- Positions two sensors and two test lamps on a round circuit board, and keeps the lamps' direct light off the sensors.
- Datum: the board's front face; all parts lie on one line, x.
- UV tube at x 15: 13 mm across, 14.5 mm long, leads 7.62 mm apart, 325 V.
- IR sensor at x −21.5: flange 9.2 mm with an index tab, 4.3 mm high. A filter's rear face is 16.3 mm above the board, and the sensor should end 0.5 mm behind it.
- Lamps at x −5.6 and −1.4: 4 mm across, 9.5 mm long.
- Board: 1.6 mm thick, with 2.8 mm locating holes at x −12 and 4.5.
- Above: a steel plate from 12 to 14 mm, with holes of 17 mm over the tube, 12.6 mm over the IR sensor and 7 mm over the lamps.
- The leads are soldered afterwards and hold everything down. 100 a year.

Four parts held upright at different heights make a shape that would need a costly mould. At 100 a year I print it in nylon powder, which needs no supports. Black PA12 stops stray light and insulates the tube's leads.

A 2 mm floor joins the sleeves, and two 2.4 mm pegs place it on the board. The IR sensor's flange rests 11.5 mm up, so its top is at 15.8 mm, 0.5 mm behind the filter. A slot at 45° takes the index tab, so the sensor fits one way.

The tube's sleeve is 15 mm high and 15.4 mm across, so it passes through the 17 mm hole and shades the tube almost to its tip. Both lamps share one pocket, whose wall ends 0.5 mm under the steel plate and lets little light out sideways.

Round each part the wall is 1 mm thick, with 0.2 mm of play.

The model, in CadQuery:

```python
"""Sensor carrier. Pegged to the sensor board, it holds tube, lamps and can upright at their heights, and keeps the lamps' light off the sensors."""

import cadquery as cq

SIDES = (-1, 1)
UV_X, LAMP_X, IR_X = 15, -3.5, -21.5
BOARD_T = 1.6
SHORT_SPACER = 12
TUBE_D = 13
TUBE_LEADS = 7.62
CAN_RISE = 11.5
CAN_LEADS = 2.54
FLANGE_D = 9.2
INDEX_W = 0.8
INDEX_TURN = 45
BULB_D = 4
BULB_SPAN = 4.2
IR_BULB_X, UV_BULB_X = (LAMP_X + s * BULB_SPAN / 2 for s in SIDES)
CARRIER_T, CARRIER_W, CARRIER_WALL, CARRIER_PLAY = 2, 6, 1, 0.2
TUBE_SHADE, BULB_SHADE, CAN_RIM = 15, SHORT_SPACER - 0.5, 1.5
PEG_X, PEG_D = (-12, 4.5), 2.4
LEAD_HOLE = 0.8

tube, bulb, flange = (d + 2 * CARRIER_PLAY for d in (TUBE_D, BULB_D, FLANGE_D))

bar = cq.Workplane(origin=((UV_X + IR_X) / 2, 0, 0)).box(
    UV_X - IR_X, CARRIER_W, CARRIER_T, centered=(True, True, False)
)
pegs = cq.Workplane().pushPoints([(x, 0) for x in PEG_X]).circle(PEG_D / 2).extrude(-BOARD_T)
tube_shade = cq.Workplane(origin=(UV_X, 0, 0)).circle(tube / 2 + CARRIER_WALL).extrude(TUBE_SHADE)
can_post = cq.Workplane(origin=(IR_X, 0, 0)).circle(flange / 2 + CARRIER_WALL).extrude(CAN_RISE + CAN_RIM)
can_index = (
    cq.Workplane()
    .box(FLANGE_D, INDEX_W + 2 * CARRIER_PLAY, CAN_RIM, centered=(False, True, False))
    .rotate((0, 0, 0), (0, 0, 1), INDEX_TURN)
    .translate((IR_X, 0, CAN_RISE))
)
bulb_shade = (
    cq.Workplane(origin=(LAMP_X, 0, 0))
    .slot2D(BULB_SPAN + bulb + 2 * CARRIER_WALL, bulb + 2 * CARRIER_WALL)
    .extrude(BULB_SHADE)
)
bulb_room = cq.Workplane(origin=(LAMP_X, 0, CARRIER_T)).slot2D(BULB_SPAN + bulb, bulb).extrude(BULB_SHADE)
bulb_leads = (
    cq.Workplane()
    .pushPoints([(IR_BULB_X, 0), (UV_BULB_X, 0)])
    .slot2D(bulb - CARRIER_PLAY, 2 * LEAD_HOLE, 90)
    .extrude(CARRIER_T)
)

carrier = (
    bar.union(pegs)
    .union(tube_shade)
    .copyWorkplane(cq.Workplane(origin=(UV_X, 0, TUBE_SHADE)))
    .pushPoints([(0, 0)])
    .cboreHole(TUBE_LEADS + 2 * CARRIER_WALL, tube, TUBE_SHADE - CARRIER_T)
    .union(can_post)
    .copyWorkplane(cq.Workplane(origin=(IR_X, 0, CAN_RISE + CAN_RIM)))
    .pushPoints([(0, 0)])
    .cboreHole(2 * (CAN_LEADS + CARRIER_WALL), flange, CAN_RIM)
    .cut(can_index)
    .union(bulb_shade)
    .cut(bulb_room)
    .cut(bulb_leads)
)

result = carrier
```
